A motor drive's circuit board in a sealed robot joint sheds its heat into a metal plate 0.5 mm below it, and this part must fill that gap and insulate. Board and plate are both 130 mm across. From their common centre, the plate has a hole 42.2 mm across for a turning tube and cables, and five screws stand at 60.25 mm radius, each with a 7 mm washer that sets the gap. The board is taken off for repair, so the filler must come away cleanly. The joint can work in any position. The yearly quantity is 2,000.

Air in a 0.5 mm gap would insulate the board, and grease would foul it at every repair. A soft silicone sheet fills the gap, insulates and peels off. It is die cut, since a flat ring needs only a simple knife.

The sheet is 0.6 mm thick. The washers stop the board at 0.5 mm, so the pad is squeezed by a sixth near the rim: enough to take up small unevenness. The screws hold only the board's rim, so the pad bows its middle up, but by no more than the 0.1 mm of squeeze, which a board this wide bears easily.

The ring is 112.5 mm outside, which clears the washers by 0.5 mm and so needs no screw holes. Its bore matches the plate's 42.2 mm hole. That leaves 85 cm² of pad. Even at a modest 1 W/(m K) and its full 0.6 mm, the pad adds only 0.0006 / 0.0085 = 0.07 K per watt.

CAD program (CadQuery, mm):

```python
"""Shoulder thermal pad."""

import cadquery as cq

CAN_WALL = 5.5
PLATE_LIP = (0.9, 1.2)
PAD_T, SPACER = 0.6, (3.2, 7, 0.5)  # the boards are screwed down on washers, which set the squeeze of their pads

stator_d = 115
tube_bearing = (6707, 35, 44, 5)  # number, bore, outside, width

can_r = stator_d / 2 + CAN_WALL
post_r = can_r - CAN_WALL / 2
plate_hole_r = tube_bearing[2] / 2 - PLATE_LIP[0]

result = (
    cq.Workplane("XY")
    .circle(post_r - SPACER[1] / 2 - 0.5)
    .circle(plate_hole_r)
    .extrude(PAD_T)
)
```
